A servomotor's encoder and the slack of its lead need a lid that withstands hosing (IP65). The lid meets a flat rear face on a shell 126 mm across flats with fluted corners, through a soft gasket 1 mm thick that should be squeezed to 0.8 mm. Taking that rear face as datum, the encoder, 56 mm across, stands out 19 mm on the motor's axis. Two M4 × 16 screws with toothed washers, at (31.5, 55.5) and (−31.5, −55.5) mm from the axis, enter threads 8 mm deep and must also earth the lid. The shell's four tie screws, at (55.5, 31.5), (−31.5, 55.5), (−55.5, −31.5) and (31.5, −55.5) mm, have their heads 10 mm below the rear face, in corner pockets 14 mm square. These are open to that face and to the outside, so the seal must pass on their inner side. It carries no load beyond handling, and 2,000 are wanted each year.

Nothing here needs a machined fit, so the lid is die cast in A380 with its holes, then only trimmed and painted. Walls are about 3 mm, with draft throughout.

Two round stops, 0.8 mm high, surround the screws and meet the shell metal to metal. They set the gasket's squeeze at 20 % however hard the screws are tightened. The stops and the washers' seats are masked from the paint, which would insulate the lid from its earth and make the stops higher.

The main body spans the full 126 mm one way and 78 mm the other. Lower lugs, 13.5 mm high, complete the shell's outline and hold the screws. Their seats are 8.5 mm above the lid's face. With the stop and a 0.5 mm washer, a 16 mm screw therefore reaches 6.2 mm into the 8 mm thread.

The back is curved by 5.5 mm. Inside, about 17 mm remains behind the encoder for its lead. With only two screws the gasket's pressure varies round the edge, so the seal must be proved with a water jet.

The model, in FreeCAD:

```python
"""Rear cover. z = 0 is the lid's own face, 0.8 above the shell's rear face, and z points away from the motor."""

import math
import FreeCAD as App
import Part
from FreeCAD import Vector

HALF, FLAT, FLUTE_R, EDGE_R = 63, 39, 7.5, 4
TIE = (55.5, 31.5)
TIE_POCKET = 14
DIE_OUT = 0.75
DIE_IN = 1.3
COVER_L, COVER_CROWN, LUG_L, LUG_SEAT, COVER_WALL = 32.5, 5.5, 13.5, 8.5, 3
COVER_SCREWS = [(TIE[1], TIE[0]), (-TIE[1], -TIE[0])]
COVER_GAP = 0.8
COVER_STOP = 7.4
SHARP = 0.01  # an inner corner that starts sharp and opens into a cone with the draft


def pinwheel(point):
    """A point and its three quarter turns."""
    x, y = point
    return [(x, y), (-y, x), (-x, -y), (y, -x)]


TIES = pinwheel(TIE)


def both_halves(outline):
    """Half an outline of (x, y, radius) corners, closed by its own half turn."""
    return outline + [(-x, -y, r) for x, y, r in outline]


def section(outline, z, inset):
    """The wire of a counterclockwise, right-angled outline at height z, that far inside it."""
    rounded = []
    for i, (x, y, radius) in enumerate(outline):
        before, after = outline[i - 1], outline[(i + 1) % len(outline)]
        p = Vector(x, y, z)
        u = (p - Vector(before[0], before[1], z)).normalize()
        v = (Vector(after[0], after[1], z) - p).normalize()
        p = p + Vector(-u.y - v.y, u.x + v.x, 0) * inset
        if radius:
            radius -= inset * (u.x * v.y - u.y * v.x)
        start, end = p - u * radius, p + v * radius
        middle = p + (v - u) * (radius * (1 - math.sqrt(0.5)))
        rounded.append((start, middle, end, radius))
    edges = []
    for i, (start, middle, end, radius) in enumerate(rounded):
        if radius:
            edges.append(Part.Arc(start, middle, end).toShape())
        edges.append(Part.LineSegment(end, rounded[(i + 1) % len(rounded)][0]).toShape())
    return Part.Wire(edges)


def drafted(outline, height, taper, z=0):
    """A prism on the outline that narrows upward by the taper angle."""
    inset = height * math.tan(math.radians(taper))
    return Part.makeLoft([section(outline, z, 0), section(outline, z + height, inset)], True, True)


def fluted(half=HALF, flat=FLAT, flute=FLUTE_R, edge=EDGE_R):
    """The motor's section across its upper and lower lobes, with a flute along each corner."""
    side = flat + flute + 3.5
    return both_halves([
        (side, flat, 0), (flat, flat, flute), (flat, half, edge),
        (-flat, half, edge), (-flat, flat, flute), (-side, flat, 0),
    ])


def corners(points, inset, radius):
    """Outlines that fill the lobes' corners at those points, from that far inside each point outward."""
    outlines = []
    for x, y in points:
        cx = x + math.copysign(12 - inset, x)
        cy = y + math.copysign(12 - inset, y)
        outlines.append([
            (cx + 12, cy + 12, radius), (cx - 12, cy + 12, radius),
            (cx - 12, cy - 12, radius), (cx + 12, cy - 12, radius),
        ])
    return outlines


POCKET_INSET = TIE_POCKET - (HALF - TIE[0])


def crown_of_cover(inset):
    """What lies under the cover's curved back, that far inside it."""
    sag, reach = COVER_CROWN * ((HALF + 5) / HALF) ** 2, HALF + 5
    top = COVER_L + COVER_CROWN - inset
    left, right = Vector(-reach, -reach, top - sag), Vector(reach, -reach, top - sag)
    arc = Part.Arc(left, Vector(0, -reach, top), right).toShape()
    rest = Part.makePolygon([right, Vector(reach, -reach, -1), Vector(-reach, -reach, -1), left])
    return Part.Face(Part.Wire([arc] + rest.Edges)).extrude(Vector(0, 2 * reach, 0))


high = COVER_L + COVER_CROWN + 1

# room
wide, deep = HALF - COVER_WALL, FLAT - COVER_WALL
tie_x, tie_y = TIE[0] - POCKET_INSET - COVER_WALL, TIE[1] - POCKET_INSET - COVER_WALL
room = drafted(both_halves([
    (wide, tie_y, 0), (tie_x, tie_y, 6), (tie_x, deep, 0), (-wide, deep, 3),
]), high, DIE_IN)
room = room.common(crown_of_cover(COVER_WALL))
lug_room = drafted(both_halves([
    (deep, tie_x, 3), (1.5 + tie_y, tie_x, SHARP), (1.5 + tie_y, wide, 3),
    (1.5 - tie_y, wide, 3), (1.5 - tie_y, tie_x, SHARP), (-deep, tie_x, 3),
]), LUG_L - COVER_WALL, 3)
room = room.fuse(lug_room).removeSplitter()

# cover
cover = drafted(both_halves([(HALF, FLAT, EDGE_R), (-HALF, FLAT, EDGE_R)]), high, DIE_OUT)
cover = cover.common(crown_of_cover(0))
back = max(cover.Faces, key=lambda f: f.CenterOfMass.z)
cover = cover.makeFillet(1, back.Edges)

# lugs
cover = cover.fuse(drafted(fluted(HALF, FLAT - 0.1), LUG_L, DIE_OUT)).removeSplitter()
for outline in corners(COVER_SCREWS, 5, 4):
    cover = cover.cut(drafted(outline, LUG_L - LUG_SEAT, -3, LUG_SEAT))

cover = cover.cut(room)
for x, y in TIES:  # the corners over the tie screws are cored
    depth = LUG_L - COVER_WALL if abs(y) > FLAT else COVER_L - COVER_WALL
    cover = cover.cut(Part.makeCone(4.8, 4, depth, Vector(x, y, 0)))

for x, y in COVER_SCREWS:
    foot = Vector(x, y, -COVER_GAP)
    cover = cover.fuse(Part.makeCylinder(COVER_STOP / 2, COVER_GAP, foot))
    cover = cover.cut(Part.makeCone(4.5 / 2 + 0.25, 4.5 / 2, LUG_SEAT + COVER_GAP, foot))

result = cover.removeSplitter()
Part.show(result)
```
